- Driven sprocket for the shoulder and for the elbow of a desktop robot arm.
- Chain: 04C-1, pitch 6.35 mm, rollers 3.3 mm, 3.1 mm between the inner plates. The driving sprocket has 10 teeth, and the reduction is to be 4.5 to 1.
- It sits on a hub with a 25.94 mm spigot and is clamped between the hub's flange and a gear wheel by four M4 screws at 20 mm radius.
- Sprocket and chain must stay within 53.5 mm of the axis, the round end of the arm's plate.
- Greatest chain pull 281 N; 20 degrees a second; lightly greased.
- The elbow's sprocket is lifted by the shoulder, so weight counts.
- 400 a year.

Ten teeth and 4.5 to 1 give 45 teeth, with a pitch radius of 45.5 mm. The chain's plates then reach about 48.5 mm, inside the 53.5 mm allowed.

The sprocket is a flat plate, 2.5 mm thick, which leaves 0.3 mm on each side between the chain's plates. Hub and wheel clamp it from both sides, so it needs no boss of its own.

I mill it from 7075 aluminium. It weighs about 40 g, where steel would weigh nearly three times as much. At 20 degrees a second, with grease and more than half the teeth in mesh, this hard alloy should wear slowly.

The roller seats have a radius of 1.8 mm for rollers of 1.65. The 26 mm bore centres on the spigot. The screws share 281 N × 45.5 mm = 12.8 N m before losses, or 160 N each at 20 mm radius, and pass through 4.5 mm holes.

CAD program (FreeCAD, mm):

```python
"""Large sprocket."""

import math
import FreeCAD as App
import Part
from FreeCAD import Vector

CLEAR = {3: 3.4, 4: 4.5, 5: 5.3}
CHAIN_PITCH = 6.35
LARGE_TEETH = 45
SPROCKET_T, SPROCKET_SEAT, SPROCKET_TIP = 2.5, 1.8, 1.4
SPIGOT_D = 26
HUB_BOLTS = 20


def polar(r, angle, about=(0, 0)):
    return about[0] + r * math.cos(math.radians(angle)), about[1] + r * math.sin(math.radians(angle))


def ring(r, count, start=0):
    return [polar(r, start + 360 * k / count) for k in range(count)]


def heading(a, b):
    return math.degrees(math.atan2(b[1] - a[1], b[0] - a[0]))


def pitch_radius(teeth):
    return CHAIN_PITCH / 2 / math.sin(math.pi / teeth)


def turned(points, angle, about):
    return [polar(math.hypot(*p), angle + heading((0, 0), p), about) for p in points]


def holes(shape, points, d):
    return shape.cut([Part.makeCylinder(d / 2, 400, Vector(x, y, -200)) for x, y in points])


def sprocket_outline(teeth):
    """Roller seats, the first on +x; each flank is struck from the next seat."""
    rollers = ring(pitch_radius(teeth), teeth)
    tip = pitch_radius(teeth) * math.cos(math.pi / teeth) + SPROCKET_TIP
    flank, step = CHAIN_PITCH - SPROCKET_SEAT, 360 / teeth
    edge = heading(rollers[0], rollers[1])
    rise = math.degrees(math.asin(SPROCKET_TIP / flank))
    root = [polar(SPROCKET_SEAT, a, rollers[0]) for a in (-edge, 180, edge)]
    up = [polar(flank, edge + 180 + rise * f, rollers[1]) for f in (0, 0.5, 1)]
    down = [polar(flank, edge - rise * f, rollers[0]) for f in (1, 0.5, 0)]
    edges = []
    for k in range(teeth):
        for arc in (root, up, [up[-1], polar(tip + 0.25, step / 2), down[0]], down):
            points = [Vector(x, y, 0) for x, y in turned(arc, k * step, (0, 0))]
            edges.append(Part.Arc(*points).toShape())
    return Part.Face(Part.Wire(edges))


sprocket = sprocket_outline(LARGE_TEETH).extrude(Vector(0, 0, SPROCKET_T))
sprocket = holes(sprocket, [(0, 0)], SPIGOT_D)
sprocket = holes(sprocket, ring(HUB_BOLTS, 4), CLEAR[4])

result = sprocket
Part.show(result)
```
